In a V-shaped lower suspension arm, the damper stands on a cross piece between the two legs. Design that cross piece.

- The legs are tubes 30 mm wide and 40 mm high. Their centre lines meet at the outer ball joint, each at 30 degrees to the arm's middle line.
- The damper's eye, a block 45 mm square and 42 mm long across the arm, stands centrally on top. It is 126.2 mm inboard of the ball joint, with its centre 42.5 mm above the arm's mid-plane.
- At full bump the damper pushes down with 18 kN, tilted 32 degrees from the arm's normal, outward along the arm.
- Everything is welded. Stones and water reach it.
- 300 a year.

At the damper's station the legs' inner faces are 111 mm apart, so this is a short beam that is bent two ways and twisted. A closed section suits that. I use 40 x 40 x 5 tube in S355: its height matches the legs, so the weld can run all round, and its width nearly matches the 45 mm eye above.

The push splits into 15.3 kN down and 9.5 kN along the arm. Taken as a simple beam with the load spread over the eye's 42 mm, that gives about 51 MPa at the top and bottom faces and 32 at the sides, together 76 at a rounded corner. The force along the arm also acts 42.5 mm above the tube's centre and twists it, with about 17 MPa of shear. That leaves room for the welds and for fatigue.

Both ends are sawn at 30 degrees to lie flat on the legs, which makes the piece 134 mm long on its inboard side and 88 on the other. There is no further machining.

The model, in OpenSCAD:

```openscad
// Arm perch. Spans the two legs under the damper. The origin is the tube's middle; z runs across the arm, and x outward to the ball joint.

$fn = 96;

LENGTH = 2365;
AXLE_PITCH = 815;
TYRE_R = (LENGTH - 2 * AXLE_PITCH) / 2;
TUBE = 60;
RAIL_X = 240;
LOW_Z = 335;
// so near the tyre's middle that neighbouring treads clear at opposite full lock
KINGPIN_X = 612;
BALL_RISE = 110;
BALL_LEAN = 15;
PIVOT_OUT = 38;  // a bracket's hole, from its back
LINK_X = KINGPIN_X + BALL_LEAN - (RAIL_X + TUBE / 2 + PIVOT_OUT);
LINK_DROP = LOW_Z - (TYRE_R - BALL_RISE);
LINK = norm([LINK_X, LINK_DROP]);
LEG = 30;
LEG_H = 40;
LEG_WALL = 5;
LEG_R = 6;
LEG_ANGLE = 30;
PERCH_S = 202;
PERCH_W = 40;
JOINT_DEEP = 25;

LOWER_SINK = JOINT_DEEP - LEG_H / 2;  // the arm lies so far off its ball, against the joint's collar
LOWER_REACH = sqrt(pow(LINK, 2) - pow(LOWER_SINK, 2));

PERCH_HALF = (LOWER_REACH - PERCH_S) * tan(LEG_ANGLE) - LEG / 2 / cos(LEG_ANGLE);

eps = 1;

module rounded_rectangle(w, h, r) {
    offset(r = r)
        square([w - 2 * r, h - 2 * r], center = true);
}

module box_section(w, h, t, r) {
    difference() {
        rounded_rectangle(w, h, r);
        rounded_rectangle(w - 2 * t, h - 2 * t, r - t);
    }
}

// The perch's side view, with both ends mitred to the legs.
module mitred_outline() {
    x = PERCH_W / 2 + eps;
    inner = PERCH_HALF + x * tan(LEG_ANGLE);
    outer = PERCH_HALF - x * tan(LEG_ANGLE);
    polygon([[-x, -inner], [x, -outer], [x, outer], [-x, inner]]);
}

intersection() {
    linear_extrude(height = 2 * (PERCH_HALF + LEG), center = true)
        box_section(PERCH_W, LEG_H, LEG_WALL, LEG_R);
    rotate([90, 0, 0])
        linear_extrude(height = LEG_H + 2 * eps, center = true)
            mitred_outline();
}
```
